This is the mudguard over the left front wheel of a driverless tractor for hire. Sizes run out from the tractor's middle, rearward from the front axle, and up from the ground.

- Tyre: 1,000 mm diameter, 330 mm wide, centred 755 mm out and 500 mm up. It steers up to 40 degrees about a kingpin that stands 600 mm out at the height of the wheel's centre and leans 6 degrees inward at the top, and its axle swings 8 degrees each way about a lengthwise line 630 mm up.
- It mounts against a flat backing plate 412 mm out, also of ASA, to which its rim is solvent-welded.
- Two 20 mm square stays run 360 mm outward beneath it, at 340 and 580 mm rearward. Their tops are 1,191 and 1,210 mm high at the root and fall 3.3 degrees outward. Elastic adhesive joins it to them.
- The cheek panel above has its lower edge at 1,181 mm (45 mm rearward), rising to 1,231 mm (675 mm rearward), then falling to 1,166 mm (1,290 mm rearward). Ahead of 27 mm rearward it drops steeply, to 1,062 mm (104 mm forward).
- Mud, stones, sun, frost and leaning hands. 150 a year.

With 150 a year I vacuum-form it from ASA sheet, which stands sun and needs only one mould, then trim it on the router and paint it.

The shape is a convex block of flat facets with 12 mm edges, so it comes off the mould freely. The top facet lies on both stays and falls outward with them, which sheds water. Its root stays 10 to 14 mm under the cheek. The front facet stands far enough back to keep about 11 mm from the cheek's steep edge too. Set 17 mm further forward at the root, its corner would need a slanted cut that passes the cheek by only about 1 mm, where the two could rub, and a lower cut would open a hole in the skin. The front edge of the backing plate has to follow, so I ask its designer to set it back by the same 17 mm at the root. From its root the fender reaches 815 mm out and turns down into a lip that stiffens the free edge. Behind the tyre it drops to about 800 mm high, to catch what the wheel throws back.

That is a draw of some 400 mm, and the sheet thins as it stretches. The block has about 1.24 m² of skin over a mouth of 0.45 m², so 5 mm sheet would average only 1.8 mm, and less in the corners: too thin for stones and leaning hands. So I start from 8 mm sheet, which leaves about 3 mm on average, as the model draws it, and form it over a male mould, so that the underside meets the stays. Whether 3 mm stands stones and a leaning hand is still open: lean on the first one behind the stays, where nothing props it, and strike its thinnest corners before more are made.

The swinging, steering tyre sets the lower edge, which climbs toward the front. The outer 105 mm of the tyre stays uncovered and will throw some mud.

The model, in build123d:

```python
"""Left front fender."""

import math
from functools import cache
from build123d import *

SKIN, DEEP_SKIN, SKIN_R = 4, 5, 14
FORMED_T = 3  # what the draw leaves of 8 mm sheet, on average; the underside stays at DEEP_SKIN, on the stays
PANEL_X, BACK_T, GLUE = 407, 5, 0.1
CHEEK_FRONT = ((430, 100, 1340), (430, -172, 1104), (407, -176, 1106))  # the front of the cheek panel
CHEEK_BLOCKS = [
    [((470, 542, 1348), (497, 675, 1225), (470, 45, 1178)), ((470, 542, 1350), (430, 100, 1340), (407, 542, 1364)),
     ((450, 126, 1315), (425, 96, 1342), (464, -60, 1180)), ((407, 675, 1231), (407, 45, 1181), (497, 675, 1235)),
     ((497, 860, 1225), (470, 860, 1348), (407, 900, 1225)), CHEEK_FRONT],
    [((495, 700, 1230), (450, 760, 1394), (455, 1200, 1290)), ((450, 700, 1394), (450, 1100, 1394), (407, 700, 1398)),
     ((450, 700, 1394), (466, 540, 1340), (407, 670, 1394)), ((480, 560, 1230), (460, 560, 1340), (407, 520, 1230)),
     ((407, 700, 1232), (407, 1290, 1166), (495, 700, 1236)), ((450, 1092, 1400), (450, 1316, 1147), (407, 1104, 1400))],
    [((472, 40, 1180), (470, -120, 1075), (462, 60, 1260)), ((452, 126, 1312), (428, 104, 1340), (466, -122, 1126)),
     ((430, -168, 1101), (444, -136, 1060), (407, -174, 1101)), ((444, -146, 1059), (466, -108, 1064), (407, -146, 1052)),
     ((470, -108, 1062), (470, 30, 1186), (407, -104, 1062)), ((460, 150, 1290), (460, 60, 1300), (407, 150, 1310)), CHEEK_FRONT],
]
# The fifth facet, the front one, stands clear of the cheek's steep edge
FENDER_FACETS = [((810, 226, 1164), (497, 675, 1218), (470, 45, 1169)), ((497, 675, 1218), (810, 650, 1187), (450, 1290, 1150)),
                 ((815, 202, 1100), (815, 642, 1076), (800, 226, 1166)), ((812, 719, 1100), (812, 861, 906), (816, 700, 1000)),
                 ((810, 168, 1110), (810, 196, 1164), (468, 25, 1120)), ((810, 719, 1150), (810, 861, 906), (450, 1230, 1150)),
                 ((810, 861, 906), (450, 1300, 1030), (560, 1060, 800)), ((815, 150, 1040), (815, 770, 850), (407, -30, 1040))]
FENDER_OUTLINE = [(-34, 1126), (202, 1122), (642, 1076), (780, 883), (1060, 792), (1420, 792), (1420, 1260), (-34, 1260)]
POD_BLOCKS = [
    [((506, 2015, 906), (506, 1440, 914), (528, 1700, 750)), ((528, 1870, 750), (528, 1545, 750), (511, 1700, 628)),
     ((506, 2015, 906), (506, 1440, 914), (407, 1440, 924)), ((506, 2015, 906), (511, 1830, 628), (407, 2035, 906)),
     ((511, 1830, 628), (511, 1600, 630), (407, 1600, 620)), ((506, 1430, 914), (528, 1220, 765), (407, 1410, 914)),
     ((528, 1230, 750), (511, 1230, 628), (407, 1210, 750))],
    [((530, 1560, 745), (552, 1200, 738), (496, 1300, 465)), ((540, 1500, 742), (552, 1200, 738), (515, 1300, 768)),
     ((515, 1640, 640), (496, 1390, 468), (407, 1665, 640)), ((530, 1560, 745), (515, 1625, 630), (407, 1620, 745)),
     ((496, 1390, 466), (496, 1230, 460), (407, 1230, 450)), ((552, 1160, 738), (496, 1200, 462), (407, 1130, 738)),
     ((515, 1500, 760), (515, 1200, 752), (407, 1200, 765))],
]
WING_FACETS = [((860, 2680, 1555), (860, 2925, 1555), (700, 2680, 1555)), ((860, 2925, 1555), (700, 2925, 1555), (890, 3020, 1478)),
               ((860, 2680, 1555), (700, 2640, 1550), (880, 2254, 1459)), ((700, 2611, 1548), (560, 2123, 1364), (880, 2254, 1459)),
               ((700, 2611, 1555), (700, 2925, 1555), (490, 2611, 1492)), ((880, 2254, 1459), (560, 2123, 1364), (900, 2160, 1360)),
               ((860, 2680, 1555), (860, 2925, 1555), (886, 2254, 1459))]


def sin(degrees):
    return math.sin(math.radians(degrees))


def tan(degrees):
    return math.tan(math.radians(degrees))


def facet_plane(corners, inside, inset=0):
    """The plane of a facet, facing away from a point inside, and set in by inset."""
    a, b, c = map(Vector, corners)
    out = (b - a).cross(c - a).normalized()
    out = -out if out.dot(Vector(inside) - a) > 0 else out
    return Plane(a - out * inset, z_dir=out)


def middle(facets):
    corners = [Vector(p) for facet in facets for p in facet]
    return sum(corners, Vector()) / len(corners)


def faceted(facets, inset):
    """A convex block between flat facets, set in from them, with rounded edges."""
    with BuildPart() as block:
        with Locations(middle(facets)):
            Box(1100, 2000, 1100)
        for facet in facets:
            split(bisect_by=facet_plane(facet, middle(facets), SKIN_R), keep=Keep.BOTTOM)
        offset(amount=SKIN_R - inset, kind=Kind.ARC)
    return block.part


def corner_edges(corners, radii, closed):
    """Straight legs between corners, joined by arcs of the given radii."""
    arcs = []
    for k, (b, r) in enumerate(zip(corners, radii)):
        back, on = (corners[k - 1] - b).normalized(), (corners[(k + 1) % len(corners)] - b).normalized()
        half = back.get_angle(on) / 2 if r and (closed or 0 < k < len(corners) - 1) else 90
        arcs.append((b + back * (r / tan(half)), b + (back + on).normalized() * (r / sin(half) - r), b + on * (r / tan(half))) if half < 89.99 else (b, None, b))
    edges = []
    for this, after in zip(arcs, arcs[1:] + arcs[:1] * closed):
        edges += [Edge.make_three_point_arc(*this)] if this[1] is not None else []
        edges += [Edge.make_line(this[2], after[0])] if (this[2] - after[0]).length > 1e-6 else []
    return edges


def outline(points, radius=0, plane=Plane.XY):
    """A polygon on a plane; radius rounds its corners, all alike or each by its own."""
    corners = [Vector(p) for p in points]
    face = Face(Wire(corner_edges(corners, radius if isinstance(radius, list) else [radius] * len(corners), True)))
    return Sketch([plane * (face if face.normal_at().Z > 0 else -face)])


CUT = Mode.SUBTRACT
PANEL_BASE = Plane.YZ.offset(PANEL_X + BACK_T + GLUE)


@cache
def panel_body(name, inset):
    with BuildPart() as body:
        for facets in {"cheek": CHEEK_BLOCKS, "pod": POD_BLOCKS, "fender": [FENDER_FACETS], "wing": [WING_FACETS]}[name]:
            add(faceted(facets, inset))
    return body.part


def formed_panel(name, base, trim, wall=SKIN, outer=0):
    """The skin of a faceted body, from the inset outer to the inset wall, as far as it stands over its trim line."""
    with BuildPart() as panel:
        add(panel_body(name, outer))
        add(panel_body(name, wall), mode=CUT)
        extrude(base * trim, 500, dir=base.z_dir, mode=Mode.INTERSECT)
    return panel.part


def fender_trim():
    return outline(FENDER_OUTLINE, 16)


@cache
def make_left_front_fender():
    return formed_panel("fender", PANEL_BASE, fender_trim(), DEEP_SKIN, DEEP_SKIN - FORMED_T)


result = make_left_front_fender()
```
